- Heart of a jumping robot's knee: it joins thigh, shin and two sets of driving rods.
- Datum: knee pin, x forward, y up, z to the near side, leg open. In mm.
- Thigh end: 6 wide, on a 2 mm pin at (0, 0); it turns 58°.
- Middle rod: eye 3 wide, at z = 0, on a 2 mm pin at (−6.8, 10.3).
- Both those pins have 3.2 mm heads and grip 10.6 mm.
- Rear rods: eyes from z = ±9.5 outward, on one 2 mm pin at (4.3, −6.3).
- Shin: 3 mm solid rod. It starts at (2.3, 12.4), z = −6.2, runs down and forward 64.5° below level, and leans 3.3° toward the middle plane.
- A kick brings about 50 N along the shin and 0.25 N m of bending.
- Lands on foam. 5 a year.

Three parallel pins and a leaning socket would take several set-ups to mill. Resin printing forms them together; holes and socket are then cut to size in one jig.

Two cheeks, 6.4 mm apart inside and 10.6 mm outside, straddle the thigh. They are thinned by 0.8 mm from inside where no pin needs them. A 4.8 mm bridge ties them at the rear rods' pin, and 4.4 mm bosses reach out to those rods with 0.2 mm of play.

The shin's axis lies outside the far cheek, so a web carries its socket. The socket is 9 mm deep, three diameters, in a 5.2 mm sleeve: 250 / 12 = 21 MPa, where resin breaks from about 45 MPa.

The shin's moment has to pass from web to cheek. A gusset 3.2 mm thick, with a 2 mm radius, fills that notch. The web is cut back round the knee pin's head.

The part in build123d (millimetres):

```python
"""Knee block. C, the knee pin, is at the origin; G is the middle rod's pin, H the rear rods'."""

import math
from build123d import *

def polar(length, angle):
    return Vector(length * math.cos(math.radians(angle)), length * math.sin(math.radians(angle)))


def heading(way):
    return math.degrees(math.atan2(way.Y, way.X))


THIGH, THIGH_ANGLE = 108.5, 232.6
MIDDLE, MIDDLE_ANGLE = 100.5, 251.6
REAR, REAR_ANGLE = 108, 271
SHIN_TOP, SHIN_ANGLE = Vector(-37.1, -92.8), -64.5
SHIN = 109
A, B, D, F = Vector(26.5, -19), Vector(0, 0), Vector(-14.5, 0.5), Vector(-37, -3.5)
C = A + polar(THIGH, THIGH_ANGLE)
G, H = D + polar(MIDDLE, MIDDLE_ANGLE), F + polar(REAR, REAR_ANGLE)
SHIN_END = SHIN_TOP + polar(SHIN, SHIN_ANGLE)
FREE = 2.03
HEAD_D = 3.2
LEAD_IN = 0.3  # of bores, pins and forks
EYE_D, EYE_W = 4.4, 3
END_PLAY = 0.2
FORK = EYE_W / 2 + END_PLAY  # inner face of a fork, on which the eye runs in grease
TUBE_D = 3
BOND = 0.1  # a socket is drilled this much wider than its rod
SHIN_LANE, REAR_LANE = -6.2, 11  # the main shin's top passes behind the thigh, the rear rods outside both
SHIN_AXIS = (SHIN_END - SHIN_TOP - Vector(0, 0, SHIN_LANE)).normalized()  # it leans in to the middle plane, so that no eye of the ankle is pried
DRILL_POINT = 118
CHEEK = 5.3
WALL_EDGE = 0.8
KNUCKLE_W = 6
KNEE_IN, KNEE_OUT = KNUCKLE_W / 2 + END_PLAY, CHEEK  # knee and crank take the same pin
KNEE_RADII, KNEE_LOBE = (3.5, 3.4, 4.3), polar(1, MIDDLE_ANGLE)  # round G, C and the ring, and the first one's centre from G
KNEE_RING, KNEE_RING_D, KNEE_RING_CORNER = Vector(0.2, -2.8), 5.8, 0.5  # the open ring at the bottom: its centre from H, and its window
KNEE_BRIDGE_D = 4.8  # the bridge ties the cheeks at H
KNEE_POCKET, KNEE_LAND_R = 0.8, 2.8  # the cheeks are thinned from inside, but for a land from C to the bridge
KNEE_GUSSET_T, KNEE_GUSSET_R = 3.2, 2  # between the far cheek and its web, which pass on the shin's whole moment
KNEE_GUSSET_FOOT = ((-1.5, 3.5), (2.3, 10.5))  # its lower corners, from C; the knuckle passes under them
KNEE_WEB_T, KNEE_WEB_R, KNEE_WEB_FOOT_R, KNEE_WEB_REACH = 4.8, 2, 2.9, (5, 2)  # its corners lie so far down the shin
SHIN_SOCKET, SHIN_SOCKET_D, SHIN_FLOOR, SHIN_SOCKET_EDGE = 9, 5.2, 1.6, 1.8  # three diameters deep, between the rear rods; the shin is solid, to bear that short grip
REAR_BOSS = REAR_LANE - FORK
THROUGH = 40  # a cut that passes the whole piece
LOW = (Align.CENTER, Align.CENTER, Align.MIN)
HIGH = (Align.CENTER, Align.CENTER, Align.MAX)


def lift(point, z):
    return Vector(point) + Vector(0, 0, z)


def link_face(*circles):
    """Circles (centre, radius), each joined to the next by their common tangents."""
    with BuildSketch() as face:
        for (a, ra), (b, rb) in zip(circles, circles[1:]):
            along, spread = heading(b - a), math.degrees(math.acos((ra - rb) / (b - a).length))
            Polygon(a + polar(ra, along - spread), b + polar(rb, along - spread), b + polar(rb, along + spread), a + polar(ra, along + spread), align=None)
        for centre, radius in circles:
            with Locations(centre):
                Circle(radius)
    return face.sketch


def hull(*circles):
    """Circles (centre, radius) in order round a face, which fills the room between them."""
    with BuildSketch() as face:
        Polygon(*[centre for centre, _ in circles], align=None)
        add(link_face(*circles, circles[0]))
    return face.sketch


def kinks(face):
    """Where the outline of a face has a kink."""
    edges = face.outer_wire().order_edges()
    return [face.vertices().sort_by_distance(a @ 1)[0] for a, b in zip(edges, edges[1:] + edges[:1]) if (a % 1).get_angle(b % 0) > 1]


def bore(at, diameter, z0, z1, mouths=(True, True)):
    """A hole along z, with a lead-in at each open end."""
    r, (z0, z1), mouths = diameter / 2, sorted((z0, z1)), mouths if z0 < z1 else mouths[::-1]
    low = [(r + LEAD_IN, z0), (r, z0 + LEAD_IN)] if mouths[0] else [(r, z0)]
    high = [(r, z1 - LEAD_IN), (r + LEAD_IN, z1)] if mouths[1] else [(r, z1)]
    with BuildPart() as hole:
        with BuildSketch(Plane(origin=at, x_dir=(1, 0, 0), z_dir=(0, -1, 0))):
            Polygon((0, z0), *low, *high, (0, z1), align=None)
        revolve(axis=Axis(at, (0, 0, 1)))
    return hole.part


def socket(plane, rod, depth):
    """The seat of a bonded rod, from its floor on the plane to its mouth."""
    with BuildPart() as seat:
        add(bore(B, rod + BOND, 0, depth, (False, True)))
        Cone(0, (rod + BOND) / 2, drill_point(rod + BOND), align=HIGH)
    return plane.location * seat.part


def drill_point(diameter):
    return diameter / 2 / math.tan(math.radians(DRILL_POINT / 2))


g, h, top = G - C, H - C, SHIN_TOP - C
shin = Plane(lift(top, SHIN_LANE), z_dir=SHIN_AXIS)
cheek = hull(*zip((g + KNEE_LOBE, B, h + KNEE_RING), KNEE_RADII))
with BuildPart() as knee:
    extrude(cheek, KNEE_OUT, both=True)
    fillet(knee.edges().group_by(Axis.Z)[0] + knee.edges().group_by(Axis.Z)[-1], WALL_EDGE)
    with BuildSketch() as window:
        with Locations(h + KNEE_RING):
            Circle(KNEE_RING_D / 2)
        with Locations(h):
            Circle(KNEE_BRIDGE_D / 2, mode=Mode.SUBTRACT)
        fillet(window.vertices().sort_by(Axis.Y)[-2:], KNEE_RING_CORNER)
    extrude(amount=KNEE_OUT, both=True, mode=Mode.SUBTRACT)
    Box(THROUGH, THROUGH, 2 * KNEE_IN, mode=Mode.SUBTRACT)
    with BuildSketch():
        Rectangle(THROUGH, THROUGH)
        add(link_face((B, KNEE_LAND_R), (h, KNEE_BRIDGE_D / 2)), mode=Mode.SUBTRACT)
    extrude(amount=KNEE_IN + KNEE_POCKET, both=True, mode=Mode.SUBTRACT)
    with Locations(h):  # the bridge between the cheeks is the bearing of the rear rods
        Cylinder(KNEE_BRIDGE_D / 2, 2 * KNEE_IN)
        Cylinder(EYE_D / 2, 2 * REAR_BOSS)
    with Locations(g):  # thrust bosses
        Cylinder(EYE_D / 2, 2 * (KNEE_IN + KNEE_POCKET))
        Box(2 * EYE_D, 2 * EYE_D, 2 * FORK, mode=Mode.SUBTRACT)
    with BuildSketch(Plane.XY.offset(-KNEE_IN)) as web:  # a web on the far cheek carries the main shin's socket
        mouth, floor = (top + polar(reach, SHIN_ANGLE) for reach in KNEE_WEB_REACH)
        add(hull((B, KNEE_WEB_FOOT_R), (mouth, KNEE_WEB_R), (floor, KNEE_WEB_R)))
    extrude(amount=-KNEE_WEB_T)
    with BuildSketch(Plane.XY.offset(-KNEE_OUT)) as crotch:  # a round gusset between web and cheek
        add([cheek, web.sketch_local])
        fillet(ShapeList(kinks(crotch.face())).sort_by_distance((g + top) / 2)[0], KNEE_GUSSET_R)
        Polygon(*KNEE_GUSSET_FOOT, top, g, align=None, mode=Mode.INTERSECT)
    extrude(amount=KNEE_GUSSET_T)
    with Locations(shin.offset(-SHIN_FLOOR)):
        sleeve = Cylinder(SHIN_SOCKET_D / 2, SHIN_SOCKET + SHIN_FLOOR, align=LOW, mode=Mode.PRIVATE)
    add(sleeve.fillet(SHIN_SOCKET_EDGE, sleeve.edges().filter_by(GeomType.CIRCLE).sort_by(Axis.Y)[-1:]))
    add(socket(shin, TUBE_D, SHIN_SOCKET), mode=Mode.SUBTRACT)
    for at in (g, B):
        add(bore(at, FREE, -KNEE_OUT, KNEE_OUT), mode=Mode.SUBTRACT)
    with Locations((0, 0, -KNEE_OUT)):  # room for the head of the knee's pin
        Cylinder(HEAD_D / 2 + END_PLAY, KNEE_WEB_T, align=HIGH, mode=Mode.SUBTRACT)
    add(bore(h, FREE, -REAR_BOSS, REAR_BOSS), mode=Mode.SUBTRACT)

result = knee.part
```
